This is the vacuum wall of a Pirani gauge head. Depths run back from the sealing face, angles from the plug key.

- Port: DN 10 KF, ISO 2861; clamp room to 12.
- Nose tube: shank 8.525 × 6, shoulder at 2.5.
- Hot wire on the axis, gas layer under 3.5 thick. Live pins reach 2.35 off axis and need 0.5 clearance.
- Feedthrough stack, 33.1 to 43: discs 9.8 and 9.9, rubber seal 10.2, tabs 12.6 × 2.8, from 41 to 43, at 0° and 180°.
- Gland ring: M14 × 1, 5.5 long, flush at 53; its 12.5 nose stops at 43.
- Sleeve: bore 29 from 12 to 24, then 28.
- Winding bobbin: bore 23.7, from 38 to 53.
- Rear face, radius 9.5: M2 earth screw at 330°, 4.1 engaged; thermistor 2.4 × 6 at 175°.

Loads: 9 bar inside, 193 N on the gland, 100 °C bakes. Mass under 70 g. 2,000 a year.

Aluminium 6061-T6 keeps the piece near 62 g; steel would nearly triple that. It also evens out the wall temperature. Every main feature is round about one axis, so it is turned from bar, and only the keyways and two small holes need other tools.

The 6 mm bore leaves the pins 0.65 mm and the wire a gas layer just under 3 mm thick. The nose seat is 8.5 mm, a tight fit, and runs 0.5 mm past the shank so that no air is trapped in its corner.

The seal pocket is 10 mm. A cone from 11 mm leads the 10.2 mm seal in past the keyways. The thread is cut 8.5 mm deep, three pitches more than the ring uses, for the tap's lead.

Outside, the 14 mm neck leaves 6.9 mm between flange and body for the clamp and a grooving blade. The sleeve seat is 29.05 mm, a press fit, and its rear edge is the sleeve's stop. The 23.5 mm bobbin seat leaves 4.75 mm of wall round the thread for the two small holes.

The model, in build123d:

```python
"""Cell body."""

from math import radians, tan
from build123d import *

FLANGE_D, FLANGE_RIM, FLANGE_TAPER = 30, 3, 15
RECESS_D, RECESS_DEPTH = 12.2, 2.5
NECK_D, NECK_END, NECK_BLEND = 14, 12, 0.5
NECK_START = FLANGE_RIM + (FLANGE_D - NECK_D) / 2 * tan(radians(FLANGE_TAPER))
EDGE = 0.2
LEAD_IN = 0.5
CELL_L, CELL_D, BORE_D = 53, 27.5, 6
SEAT_D, SEAT_L, SEAT_TIGHT = 29, 12, 0.05
COIL_SEAT_D, COIL_SEAT_L = 23.5, 16
POCKET_D, ENTRY_D, ENTRY_L, ENTRY_CONE = 10, 11, 2.4, 0.9
KEYWAY_L, KEYWAY_W = 12.8, 3
REAR_R, EARTH_ANGLE, NTC_ANGLE = 9.5, 330, 175
SCREW_D = 2
TAP_DRILL_D, TAP_DRILL_DEPTH, TAP_DEPTH = 1.6, 7.5, 6
NTC_L = 6
NTC_HOLE_D = 2.5
SHANK_D = 8.5
SHANK_L = 6
SHANK_VENT = 0.5  # the seat is deeper than the shank, so that its corner is open to the bore
GLAND_D = 14
GLAND_PITCH = 1
GLAND_L = 10
GLAND_NOSE_L = 4.5
THREAD_DEPTH = GLAND_L - GLAND_NOSE_L + 3 * GLAND_PITCH  # three pitches for the tap's lead
DISC_T = 4
SEAL_FITTED = 3.9
BACKING_T = 2
POCKET_DEPTH = GLAND_L + DISC_T + SEAL_FITTED + BACKING_T
NOSE_SEAT_DEPTH = RECESS_DEPTH + SHANK_L + SHANK_VENT
FLOOR_Z = POCKET_DEPTH - CELL_L
UP = (Align.CENTER, Align.CENTER, Align.MIN)
DOWN = (Align.CENTER, Align.CENTER, Align.MAX)


def rims(part, d, *heights):
    """The round edges of diameter d at these heights."""
    return [e for e in part.edges().filter_by(GeomType.CIRCLE)
            if abs(2 * e.radius - d) < 0.3 and any(abs(e.arc_center.Z - z) < 0.01 for z in heights)]


with BuildPart() as body:
    Cylinder(FLANGE_D / 2, FLANGE_RIM, align=DOWN)
    with Locations((0, 0, -FLANGE_RIM)):
        Cone(NECK_D / 2, FLANGE_D / 2, NECK_START - FLANGE_RIM, align=DOWN)
    Cylinder(NECK_D / 2, NECK_END, align=DOWN)
    fillet(rims(body, NECK_D, -NECK_START), NECK_BLEND)
    with Locations((0, 0, -NECK_END)):
        Cylinder((SEAT_D + SEAT_TIGHT) / 2, SEAT_L, align=DOWN)
        Cylinder(CELL_D / 2, CELL_L - NECK_END - COIL_SEAT_L, align=DOWN)
        Cylinder(COIL_SEAT_D / 2, CELL_L - NECK_END, align=DOWN)
    # Centring recess, seat of the nose and measuring bore
    CounterBoreHole(SHANK_D / 2, RECESS_D / 2, RECESS_DEPTH, NOSE_SEAT_DEPTH)
    Hole(BORE_D / 2)
    # Seal pocket, gland thread, earth thread and thermistor pocket
    with Locations((0, 0, -CELL_L)):
        Cylinder(POCKET_D / 2, POCKET_DEPTH, align=UP, mode=Mode.SUBTRACT)
        Cylinder((GLAND_D - GLAND_PITCH) / 2, GLAND_L, align=UP, mode=Mode.SUBTRACT)
        Cylinder(GLAND_D / 2, THREAD_DEPTH, align=UP, mode=Mode.SUBTRACT)
        with PolarLocations(REAR_R, 1, EARTH_ANGLE):
            Cylinder(TAP_DRILL_D / 2, TAP_DRILL_DEPTH, align=UP, mode=Mode.SUBTRACT)
            Cylinder(SCREW_D / 2, TAP_DEPTH, align=UP, mode=Mode.SUBTRACT)
        with PolarLocations(REAR_R, 1, NTC_ANGLE):
            Cylinder(NTC_HOLE_D / 2, NTC_L, align=UP, mode=Mode.SUBTRACT)
    # Under the gland's shoulder: keyways for the pressure disc, and a cone that leads the seal in
    with BuildSketch(Plane.XY.offset(GLAND_L - CELL_L)):
        Circle(ENTRY_D / 2)
        SlotOverall(KEYWAY_L, KEYWAY_W)
    extrude(amount=ENTRY_L, mode=Mode.SUBTRACT)
    with Locations((0, 0, GLAND_L + ENTRY_L - CELL_L)):
        Cone(ENTRY_D / 2, POCKET_D / 2, ENTRY_CONE, align=UP, mode=Mode.SUBTRACT)
    chamfer(rims(body, BORE_D, FLOOR_Z), LEAD_IN)
    chamfer(rims(body, FLANGE_D, 0) + rims(body, RECESS_D, 0) + rims(body, SHANK_D, -RECESS_DEPTH), EDGE)
    chamfer(rims(body, SEAT_D, -NECK_END - SEAT_L) + rims(body, COIL_SEAT_D, -CELL_L), EDGE)

result = body.part
```
